This plate joins the closed end of a PTFE bellows to the shaft that drives it, in dry air at up to 0.4 MPa.

Datum: the bellows' end face, + toward the shaft.
- Bellows end: 124 mm in diameter, with a central recess 40 mm wide and 4 mm deep. Six M4 screws on a 110 mm circle, the first at 30°, run through 5 mm steel spacers in its rim into a clamp ring 4.76 mm thick.
- Shaft: end 19.92 mm in diameter, tapped M8, on the axis.
- Barrel round you: 127 mm bore.
- Rear stop: your back face lands on a flat boss of 54 mm diameter with up to 1.6 kN. Outside the boss there are only 2 mm to the wall.

At the forward stop the shaft is held, and air pushes you off it with 3.4 kN. 50 strokes a minute, 300 pumps a year.

The worst case is the forward stop: air pushes on the whole disc while the shaft holds its centre. The disc is therefore turned from 6061-T6, light enough to reverse quickly, and anodised.

It is 6 mm thick, with a 4 mm hub of 39.9 mm that centres in the bellows' recess and thickens the middle, where bending is greatest. I estimate about 105 MPa there, to be confirmed by test.

The shaft sits 2 mm deep in a 20 mm recess, which centres it. One M8 countersunk screw enters from the hub's front, flush, so that it does not dent the PTFE. It carries 3,400 / 36.6 = 93 MPa.

The six M4 holes are countersunk from the back, because protruding heads would strike the wall 2 mm behind the stop. The outside matches the bellows at 124 mm and clears the barrel by 1.5 mm all round.

The model, in build123d:

```python
"""Drive plate."""

from build123d import *

BELLOWS_D = 124
DISC_T, HUB_D, HUB_L, SHAFT_SINK = 6, 40, 4, 2  # drive plate
CLAMP_PCD = 110
CLAMP_SCREWS = [tuple(p.position)[:2] for p in PolarLocations(CLAMP_PCD / 2, 6, 30)]
DISC_OUTSIDE = [(HUB_D - 1.1, -HUB_L), (HUB_D - 0.1, 0.5 - HUB_L), (HUB_D - 0.1, 0), (BELLOWS_D, 0), (BELLOWS_D, DISC_T)]
SHAFT_D = 20
CLEAR = {3: 3.4, 4: 4.5, 8: 9}
SUNK = 2.24  # ISO 10642 head, in thread diameters
UP = (Align.CENTER, Align.CENTER, Align.MIN)
CUT = Mode.SUBTRACT


def turned(outside, inside=None):
    """Revolves what lies between two outlines."""
    inside = inside or [(0, outside[0][1]), (0, outside[-1][1])]
    with BuildSketch(Plane.XZ) as half:
        Polygon(*[(d / 2, z) for d, z in outside + inside[::-1]], align=None)
    revolve(half.sketch, Axis.Z)


def disc(d, z0, z1, mode=Mode.ADD):
    with Locations((0, 0, z0)):
        Cylinder(d / 2, z1 - z0, align=UP, mode=mode)


def bore(d, z0, z1):
    disc(d, z0, z1, CUT)


def countersunk(m, depth):
    CounterSinkHole(CLEAR[m] / 2, SUNK * m / 2, depth, 90)


with BuildPart() as plate:
    turned(DISC_OUTSIDE)
    bore(SHAFT_D, DISC_T - SHAFT_SINK, DISC_T)
    with Locations(Pos(0, 0, -HUB_L) * Rot(180, 0, 0)):
        countersunk(8, HUB_L + DISC_T)
    with Locations(*[(*at, DISC_T) for at in CLAMP_SCREWS]):
        countersunk(4, DISC_T)

result = plate.part
```
